Four battery packs ride in the middle of the drone, and they need a carrier that lifts out. Each pack is 90 × 200 × 65 mm and weighs 2.48 kg. They lie lengthwise in y, two side by side and two high, with 2 mm of foam under each layer and at both ends. Two 25 mm straps go round the whole stack at y = ±55 mm. The carrier stands on four posts with M4 threads at x = ±108, y = ±86 mm, measured from the stack's centre. Behind it, at the same height, a panel begins at y = −107 mm. A hard landing loads everything with six times its weight, and neither layer may slide forward or back. It stays nearly dry inside the hull. One for each aircraft, 150 a year.

A floor with two upturned ends can do the whole job from one sheet, laser cut and bent. It is 3 mm 5052, because 2 mm would be too thin for the ends.

The end flanges stand 204 mm apart inside, which is the pack's 200 mm and two foam pads. They rise 12 mm across the full width, then narrow to a tongue 86 mm high. The upper packs start at 72 mm, so the tongue overlaps them by 14 mm. The outside ends at 105 mm, 2 mm clear of the panel.

The tongue must also hold them. At six times its weight, each layer pushes forward or back with 292 N, the upper one 67 mm above the tongue's 120 mm wide root and the lower one 25.5 mm above it. That gives 150 MPa, against a yield of 193; friction under the straps is uncertain and not counted. In 2 mm sheet it would be 332 MPa, and the tongue would fold. The floor takes the same push, with 123 MPa in its 180 mm wide ends.

Ears 18 mm wide reach out to the posts. Six times 9.9 kg is 584 N, or 146 N a post. Over the 9 mm from post to floor edge that gives 49 MPa in an ear, against a yield of 193.

Six windows of 68 × 48 mm would lighten the floor under the packs, but leave only 55 mm of its width beside the end windows and strap slots. The push on the ends would load that to over 300 MPa, even in 3 mm sheet. So the floor stays whole, and the tray weighs 450 g. Slots just outside the stack take the straps.

The model, in CadQuery:

```python
"""Tray."""

import math

import cadquery as cq

M4_CLEAR = 4.5
PACK, MAT_T = (90, 200, 65), 2
TRAY_W = 198
TRAY_T = 3  # the end flanges need it to hold both layers
TRAY_EAR = 18
TRAY_POSTS = (216, 172)
STOP = [(PACK[0], 12), (60, 12), (20, 86)]  # half width and height of the end flanges, which reach the upper packs
STOP_Y = PACK[1] / 2 + MAT_T
STRAP_W, STRAP_T, STRAP_Y = 25, 1.5, 55


def tray_floor():
    """The floor, up to where the end flanges begin to bend."""
    ears = (
        cq.Workplane()
        .pushPoints([(0, -TRAY_POSTS[1] / 2), (0, TRAY_POSTS[1] / 2)])
        .slot2D(TRAY_POSTS[0] + TRAY_EAR, TRAY_EAR)
        .extrude(TRAY_T)
    )
    return (
        cq.Workplane()
        .rect(2 * STOP[0][0], 2 * (STOP_Y - TRAY_T))
        .extrude(TRAY_T)
        .union(cq.Workplane().rect(TRAY_W, TRAY_POSTS[1] + TRAY_EAR).extrude(TRAY_T))
        .union(ears)
        .rarray(2 * PACK[0] + STRAP_T + 1, 2 * STRAP_Y, 2, 2)
        .slot2D(STRAP_W + 4, 3.5, 90)
        .cutBlind(TRAY_T)
        .rarray(*TRAY_POSTS, 2, 2)
        .circle(M4_CLEAR / 2)
        .cutBlind(TRAY_T)
    )


def stop_outline(foot):
    """An end flange, from the height foot up."""
    half = [(STOP[0][0], foot), *STOP]
    points = [*half, *[(-x, z) for x, z in half[::-1]]]
    return cq.Sketch().polygon([*points, points[0]]).vertices("not <Y").fillet(5)


t = TRAY_T
s = math.sqrt(0.5)
bend = (
    cq.Workplane("YZ", origin=(0, t - STOP_Y, 2 * t))
    .moveTo(0, -2 * t)
    .threePointArc((-2 * t * s, -2 * t * s), (-2 * t, 0))
    .lineTo(-t, 0)
    .threePointArc((-t * s, -t * s), (0, -t))
    .close()
    .extrude(STOP[0][0], both=True)
)
stop = cq.Workplane("XZ", origin=(0, -STOP_Y, 0)).placeSketch(stop_outline(2 * t)).extrude(t)
flange = bend.union(stop)

result = tray_floor().union(flange).union(flange.mirror("XZ"))
```
